On a keyless drill chuck, one hand holds this ring, and with it the spindle, while the other turns the clamping sleeve. Positions run forward from the ring's rear face.

- It slides from the rear on to a 21.96 mm stub with two flats 19.92 mm across. The flats end in shoulders at 10.7 mm. A circlip closes the rear face.
- The stub has a precision taper inside, which must not be squeezed.
- A plastic ring turns just ahead. Its 39 mm lip starts at 11.2 mm and runs past 14 mm; the ring must cover it against dust.
- Two pins at 15.25 mm radius end at 11.4 mm and must stay clear.
- Torque is 5 Nm from a gloved hand, more from a 6 mm bar when the chuck jams.
- Outside diameter is 48 mm at most.
- Masonry dust and damp; 20,000 a year.

The stub must not be squeezed, so torque goes through shape and not through a press fit: a 22 mm bore with two flats 20 mm across, a slip fit. The bore is open at both ends, so a broach can cut the flats in one pass.

C45 is strong enough without hardening. The ring is turned from tube and phosphated against damp. Outside it is 42.8 mm over a diamond knurl 0.4 mm deep, with 1.2 mm chamfers where the knurl ends.

A recess of 39.6 mm, 3.3 mm deep, takes the plastic lip with 0.3 mm all round. Its floor, at 10.7 mm, lies against the shoulders and 0.7 mm from the pin ends.

Two opposite 6.5 mm holes, 7 mm deep, take the bar. They are blind, so the bar cannot reach the stub.

The model, in FreeCAD:

```python
"""Holding ring."""

import FreeCAD as App
import Part
from FreeCAD import Vector
from math import cos, radians, sin, tan

LEVER_HOLE_D = 6.5
KNURL_FLANK = 20  # slope of a knurl's diamonds along the axis
RING_L = 14
RING_D = 42.8
RING_CHAMFER = 1.2
RING_DIAMONDS, RING_ROWS, RING_ROW_PITCH = 100, 14, 1.1
RING_KNURL = RING_D, (RING_L - RING_ROWS * RING_ROW_PITCH) / 2, RING_DIAMONDS, RING_ROWS, RING_ROW_PITCH
LAND_BORE, FLATS = 22, 20  # a slip fit with two flats, which leaves the taper as ground
RECESS_D, RECESS_DEPTH = 39.6, 3.3  # takes the lock ring's lip
LEVER_HOLE_DEPTH, DRILL_POINT = 7, 118


def polar(r, angle):
    return r * cos(radians(angle)), r * sin(radians(angle))


def polygon_face(points):
    return Part.Face(Part.makePolygon(points + points[:1]))


def half_section(*corners):
    """A face to revolve about z, from corners (diameter, z)."""
    return polygon_face([Vector(d / 2, 0, z) for d, z in corners])


def drill_point(d, angle=DRILL_POINT):
    return d / 2 / tan(radians(angle / 2))


def blind_hole(d, depth):
    section = half_section((0, 1), (d, 1), (d, -depth), (0, -depth - drill_point(d)))
    return section.revolve(Vector(0, 0, 0), Vector(0, 0, 1), 360)


def knurl(d, z, diamonds, rows, pitch):
    """A cylinder from z up, covered with diamonds: crests and roots take turns, round it and along it."""
    def corner(i, row):
        return Vector(*polar(d / 2 - depth * ((i + row) % 2), 180 * i / diamonds), z + row * pitch)

    depth, steps = pitch * tan(radians(KNURL_FLANK)), range(2 * diamonds)
    outlines = [[corner(i, row) for i in steps] for row in (0, rows)]
    for row in range(rows):
        for i in steps:
            root, crest = (i, i + 1) if (i + row) % 2 else (i + 1, i)
            outlines += [[corner(root, row), corner(crest, row + 1), top] for top in (corner(crest, row), corner(root, row + 1))]
    return Part.Solid(Part.Shell([polygon_face(outline) for outline in outlines]))


floor, face_d = RING_L - RECESS_DEPTH, RING_D - 2 * RING_CHAMFER
section = half_section(  # faces, chamfers and recess
    (0, 0), (face_d, 0), (face_d + RING_L, RING_L / 2), (face_d, RING_L), (RECESS_D, RING_L), (RECESS_D, floor),
    (0, floor))
ring = knurl(*RING_KNURL).common(section.revolve(Vector(0, 0, 0), Vector(0, 0, 1), 360))

# bore with two flats
bore = Part.makeCylinder(LAND_BORE / 2, RING_L)
bore = bore.common(Part.makeBox(FLATS, RING_D, RING_L, Vector(-FLATS / 2, -RING_D / 2, 0)))
ring = ring.cut(bore)

for side in (1, -1):  # lever holes
    hole = blind_hole(LEVER_HOLE_D, LEVER_HOLE_DEPTH)
    hole.Placement = App.Placement(
        Vector(side * RING_D / 2, 0, RING_L / 2), App.Rotation(Vector(0, 1, 0), side * 90))
    ring = ring.cut(hole)

result = ring
Part.show(result)
```
